- Floor inside a closed aircraft body. It ties the landing gear to the electronics and the battery deck above. Datum: its centre; x right as seen from the front, y to the rear.
- It goes in through a round 190 mm opening after the body is closed.
- Rests on eight spacers, 10 across, at x ±56, y ±53 and ±71, with M3 bolts through to the gear.
- Carries a circuit board on M3 posts at the corners of a 45 mm square and at (0, -79), and the upper deck on M3 posts at (±85, ±22) and (±21, 84). Their nuts sit underneath, in 5 mm of room.
- A 6.35 mm radio jack passes at (72, 40). Two receiver aerials pass near (33, 81) and must stay clear of metal.
- Loads: 1.6 kg of batteries above; landing, up to 200 N at each of four feet.
- 50 a year.

All interfaces are holes in one plane, so the deck is a flat laser-cut sheet of 2 mm 6061-T6, anodised. Pattern changes cost nothing, which helps at 50 a year.

The opening sets the outline: 188 mm across goes through 190 with 1 mm all round. That is tight for the outer gear bolts. At radius 90.4, their 3.4 mm holes leave only 1.9 mm of metal to the rim. I accept it, because the bolts clamp the sheet onto spacers and don't pull toward the edge.

Four rounded windows of 36 x 52, a 44 mm centre hole and four 16 mm holes take out about 50 g, a third of the plain disc. They sit between the bolt and post positions.

The aerials get an 18 mm wide slot, open at the rim. The jack has a 7 mm hole.

CAD program (build123d, mm):

```python
"""Lower deck."""

from build123d import *

DECK_T = 2
LOWER_DECK_R = 94
BOARD_SQUARE = 45
TONGUE_POST = -79
BOARD_HOLES = [*[(i * BOARD_SQUARE / 2, j * BOARD_SQUARE / 2) for i in (-1, 1) for j in (-1, 1)], (0, TONGUE_POST)]
DECK_POSTS = [(85, -22), (85, 22), (21, 84), (-21, 84), (-85, 22), (-85, -22)]
RADIO_AT = (72, 40)
AERIAL_AT = (33, 81)
JACK_HOLE = 7
ARCH_Y = 62
CLAMP_BOLTS = 18
GEAR_BOLT_X = 56
SIDES = (-1, 1)
GEAR_BOLTS = [(i * GEAR_BOLT_X, j * ARCH_Y + k * CLAMP_BOLTS / 2) for j in SIDES for i in SIDES for k in SIDES]

with BuildPart() as deck:
    with BuildSketch():
        Circle(LOWER_DECK_R)
        Circle(22, mode=Mode.SUBTRACT)
        with PolarLocations(55, 4):
            RectangleRounded(36, 52, 12, mode=Mode.SUBTRACT)
        with PolarLocations(54, 4, 45):
            Circle(8, mode=Mode.SUBTRACT)
        for places, d in ((GEAR_BOLTS + BOARD_HOLES + DECK_POSTS, 3.4), ([RADIO_AT], JACK_HOLE)):
            with Locations(*places):
                Circle(d / 2, mode=Mode.SUBTRACT)
        with Locations((AERIAL_AT[0] + 2, AERIAL_AT[1] + 8)):
            SlotCenterToCenter(16, 18, rotation=90, mode=Mode.SUBTRACT)  # the aerials pass clear of the metal
    extrude(amount=DECK_T)

result = deck.part
```
